A barometer on an aircraft's autopilot board must read the outside static pressure, not that of the draughty bay it sits in. Enclose it, and let the static line pass through on its way to a second sensor.

The barometer with its solder stays within 5 x 3 x 1.5 mm; its centre on the board's face is the datum. Two silicone hoses of 1.5 mm bore arrive square to the board, one from the ports and one going on to the airspeed sensor. Neighbouring connectors leave 10 x 9 mm of board and 10 mm of height.

Pressures are tiny, so a leak matters more than strength. Pushing on a hose puts up to 3 N sideways on its fitting. The bay is damp. 300 a year.

Airtightness picks the process. Sintered nylon is porous, while printed resin is dense, and it makes walls and nipples this small in one go.

The cap is a box of 7.6 x 5.4 x 2.8 mm with 0.8 mm walls and roof. That leaves a room of 6.0 x 3.8 x 2.0 mm over the barometer and a rim wide enough to seal to the board with glue.

Two nipples rise from the roof, both open into the room, so the line runs through and the barometer sits in it. They are 2.2 mm across, which stretches the 1.5 mm hose tight, and 4.5 mm long, with a 1 mm bore. At 4.2 mm between centres the stretched hoses, about 3 mm across, don't touch.

With 3 N at a nipple's end the root sees 3 x 4.5 / 1.0 mm³ = 13.5 MPa, acceptable for resin.

CAD program (OpenSCAD, mm):

```openscad
// Static cap. Sealed to the autopilot board over the barometer; the static line passes through it.

$fn = 96;

NIPPLE_D = 2.2;
AIR_D = 1;
CAP = [7.6, 5.4, 2.8];
CAP_WALL = 0.8;
CAP_PORT = 2.1;
SENSOR_PORT = [2.2, 4.5, 2.4];
SIDES = [1, -1];
eps = 0.01;

module rounded_rectangle(size, r) {
    offset(r = r)
        square([size[0] - 2 * r, size[1] - 2 * r], center = true);
}

module cap() {
    difference() {
        union() {
            difference() {
                linear_extrude(CAP[2])
                    rounded_rectangle(CAP, CAP_WALL);
                translate([-CAP[0] / 2 + CAP_WALL, -CAP[1] / 2 + CAP_WALL, -eps])
                    cube([CAP[0] - 2 * CAP_WALL, CAP[1] - 2 * CAP_WALL, CAP[2] - CAP_WALL + eps]);
            }
            for (side = SIDES)
                translate([side * CAP_PORT, 0, CAP[2] - eps])
                    cylinder(d = NIPPLE_D, h = SENSOR_PORT[1] + eps);
        }
        for (side = SIDES)
            translate([side * CAP_PORT, 0, -eps])
                cylinder(d = AIR_D, h = CAP[2] + SENSOR_PORT[1] + 2 * eps);
    }
}

cap();
```
